The lower wings of an 18 g toy bird are a limp skin under two spars, one on each side.

Datum: the centre line at the left spar; y aft, in mm.

- Spars: 0.8 mm round, left on y 0, right on y 3.6, ending 137 from the centre. Rocker arms cover the first 13.
- The rockers' fixed post, 3.6 mm thick, lies on the centre line at the spars' height and reaches aft to y 12.5.
- Two fixed stems, 1.2 mm thick, stand on the centre line at y 18 and 89 and must pass through the skin.
- The tail begins at y 100.
- Area: at least 150 cm² for both sides together. Mass: 1.5 g at most.
- Each spar beats from -23° to +12°, 15.5 times a second. Show the skin with the left spar 5.2° and the right one 5.5° up.
- The maker's dies cut sheet from 0.05 mm.
- 200,000 a year.

Both sides are one piece, so there is no seam at the root, where the skin folds at every beat. Polyester film is tough and takes tape well. At 0.05 mm, the thinnest that the dies cut, 172 cm² weighs 17,200 × 0.05 × 1.38 mg = 1.2 g.

The leading edges are straight and follow the spars, so the right one lies 3.6 mm farther aft. The root chord is 96 mm, 4 mm short of the tail, and the trailing edge curves from there to the tips.

A rounded notch of 13.5 mm at the front of the root clears the rocker arms, and the end of their post by 1 mm. The two holes on the centre line are 2.2 mm across and 1.7 mm along. They leave the stems some play while the film shifts, and their corners are rounded against tearing.

The film is cut flat. It is shown with a single fold along the middle, touching the spars from below.

The part in CadQuery (millimetres):

```python
"""Lower wing."""

from math import acos, atan2, cos, degrees, hypot, radians, sin, tan
import cadquery as cq

SPAR_D = 0.8
SPAR_REACH = 137
STAGGER = 3.6  # rear rocker behind the front one
FILM_T = 0.05
FILM_BEND_R = 1
NOTCH_R, FOLD_LAND = 13.5, 0.6
ROOT_CHORD = 96
TRAILING_EDGE = [(137.5, 10), (133, 18), (121.5, 30), (100, 49), (75, 66), (45, 82), (20, 92)]  # along the spar, aft
ANCHOR_Y, ANCHOR_HOLE = (18, 89), (2.2, 1.7)  # the films' holes, across and along
CRANK_Z = -14.5
LUG_X = 7.5
LUG_DROP = 2.6
ROD_L = 13.3  # leaves 5 degrees between these spars, at the top of their beat, and those of the upper wings; play and spring take them up in flight
THROW = 2.4
THROW_PHASE = 64
CRANK_ANGLE = 10  # of the left throw


def polar(r, angle):
    return r * cos(radians(angle)), r * sin(radians(angle))


def spar_way(angle):
    return cq.Vector(cos(radians(angle)), 0, sin(radians(angle)))


def wing_angle(throw_angle):
    """Slope of the left lower spar for an angle of its crank throw."""
    x, z = polar(THROW, throw_angle)
    reach, lever = hypot(x, z + CRANK_Z), hypot(LUG_X, LUG_DROP)
    return degrees(atan2(z + CRANK_Z, x) + acos((reach**2 + lever**2 - ROD_L**2) / (2 * reach * lever)) + atan2(LUG_DROP, LUG_X))


LOWER_LEFT, LOWER_RIGHT = wing_angle(CRANK_ANGLE), wing_angle(180 - CRANK_ANGLE - THROW_PHASE)


def film_planes(left, right, lift):
    """Where the flat film's underside lies on the left and on the right: lift above the axes of spars with those slopes."""
    half = radians(left + right) / 2
    apex = spar_way(90 + (left - right) / 2) * (lift / cos(half))
    setback = (FILM_BEND_R + FILM_T) * tan(half) - half * (FILM_BEND_R + FILM_T / 2)
    return [
        cq.Plane(origin=apex + spar_way(slope) * (k * setback), xDir=spar_way(slope), normal=spar_way(slope + 90))
        for k, slope in ((1, left), (-1, -right))
    ]


def film(left, right, lift, left_y, right_y):
    """Two flat panels and the fold between them."""
    planes = film_planes(left, right, lift)
    fold_w = radians(left + right) / 2 * (FILM_BEND_R + FILM_T / 2)
    holes = (
        cq.Sketch()
        .push([(0, y) for y in ANCHOR_Y])
        .rect(*ANCHOR_HOLE)
        .reset()
        .vertices()
        .fillet(ANCHOR_HOLE[0] / 2 - FOLD_LAND)
    )

    fold_plane = cq.Plane(origin=planes[0].toWorldCoords((fold_w, 0, 0)), xDir=planes[0].zDir, normal=planes[0].xDir * -1)
    part = (
        cq.Workplane(fold_plane)
        .moveTo(0, NOTCH_R)
        .rect(FILM_T, ROOT_CHORD - NOTCH_R, centered=False)
        .revolve(left + right, (FILM_BEND_R + FILM_T, 0, 0), (FILM_BEND_R + FILM_T, 1, 0))
        .cut(cq.Workplane("XY").placeSketch(holes).extrude(5, both=True))
    )

    for plane, k, y in zip(planes, (1, -1), (left_y, right_y)):
        panel = (
            cq.Workplane(plane)
            .moveTo(k * fold_w, NOTCH_R)
            .lineTo(k * FOLD_LAND, NOTCH_R)
            .tangentArcPoint((k * NOTCH_R, y), relative=False)
            .lineTo(k * (SPAR_REACH - 0.5), y)
            .spline([(k * x, v) for x, v in TRAILING_EDGE] + [(k * FOLD_LAND, ROOT_CHORD)], includeCurrent=True)
            .lineTo(k * fold_w, ROOT_CHORD)
            .close()
            .extrude(FILM_T)
            .cut(cq.Workplane(plane).placeSketch(holes).extrude(1, both=True))
        )
        part = part.union(panel)
    return part


LOWER_FILM = (LOWER_LEFT, LOWER_RIGHT, -SPAR_D / 2 - FILM_T, 0, STAGGER)

result = film(*LOWER_FILM)
```
